Four legs, 160 a year, carry the bed of a floor-standing laser marker at its corners. Heights count from the floor. The bed's rails rest on the leg at 620 mm, and two lower rails, 40 mm square, meet its inner faces between 105 and 145 mm. All are joined by corner brackets with M6 hammer nuts, which need slots 8.2 mm wide with 4.5 mm lips. Below stands a levelling foot with an M12 stud whose tip is at 100 mm and whose 10.8 mm lock nut must fit under the leg, above 32 mm. Castors beside the leg hang 5 mm clear, and the foot must screw up far enough to let them bear. On an uneven floor two legs may carry the loaded bed, 240 kg, so each must take 1,200 N.

The brackets need slots on the inner faces, so the leg is a length of 40 x 40 mm slotted profile, 6063-T6. It ends 75 mm above the floor, which leaves room for the lock nut and a spanner. That makes it 620 − 75 = 545 mm long.

The foot screws straight into the profile's core, which saves a foot plate. The core is opened and tapped M12, 40 mm deep. With the stud's tip at 100 mm, 25 mm of thread engage, about twice the diameter. Another 15 mm stay free above it, three times what the foot must rise before the castors bear.

The middle of the profile is 17 mm across between the slot floors, so 2.5 mm of metal remain beside the thread at the thinnest place. The load of 1,200 N is pure compression and small for this section. Sawing, brushing the cut edges, one tapped hole and anodising are all the work it needs.

CAD program (FreeCAD, mm):

```python
"""Leg, upright, from the middle of its length, which stands 347.5 above the floor."""

import FreeCAD as App
import Part
from FreeCAD import Vector

EDGE_BREAK = 0.3  # brushed by hand on the open cut edges of pieces too large to tumble
CELL = 40
CORE = 6.8
SLOT_OPEN = 8.2
SLOT = (4.5, 20, 11.5)  # lip, width and depth of the slot
PROFILE_WALL, PROFILE_WEB, PROFILE_R = 2, 1.7, 1.5
BED_TOP = 700
LEG_Z = 75
LEG_L = BED_TOP - 2 * CELL - LEG_Z


def sawn(section, length):
    """A length of profile along z, with the edges of both ends broken."""
    ends = [e for e in section.Edges
            if abs(abs(e.CenterOfMass.z) - length / 2) < 1e-6 and len(e.Vertexes) == 2]
    return section.makeChamfer(EDGE_BREAK, ends)


def quarter(points, turns):
    for _ in range(turns):
        points = [(-v, u) for u, v in points]
    return points


def slotted_profile(length):
    """A slotted profile of one cell, centred on the origin."""
    lip, wide, deep = SLOT
    half, wall = CELL / 2, PROFILE_WALL
    floor, knee = half - deep - PROFILE_WEB, half - wide / 2 - PROFILE_WEB
    flank = [(SLOT_OPEN / 2, 0), (SLOT_OPEN / 2, lip), (wide / 2, lip), (wide / 2, knee), (floor, deep)]
    slot = [(-u, v) for u, v in flank] + flank[::-1]
    rim = []
    for side in range(4):
        rim += quarter([(-half, -half)] + [(u, v - half) for u, v in slot], side)

    points = [Vector(u, v, -length / 2) for u, v in rim]
    profile = Part.Face(Part.makePolygon(points + points[:1])).extrude(Vector(0, 0, length))
    corners = [e for e in profile.Edges
               if min(abs(e.CenterOfMass.x), abs(e.CenterOfMass.y)) > half - 1e-6]
    profile = profile.makeFillet(PROFILE_R, corners)

    size = knee - wall
    voids = [Part.makeBox(size, size, length, Vector(x, y, -length / 2))
             for x in (wall - half, half - knee)
             for y in (wall - half, half - knee)]
    core = Part.makeCylinder(CORE / 2, length, Vector(0, 0, -length / 2))
    return profile.cut(voids + [core])


leg = sawn(slotted_profile(LEG_L), LEG_L)
# M12: the levelling foot goes up until the castor bears
leg = leg.cut(Part.makeCylinder(12 / 2, 40, Vector(0, 0, -LEG_L / 2)))

result = leg
Part.show(result)
```
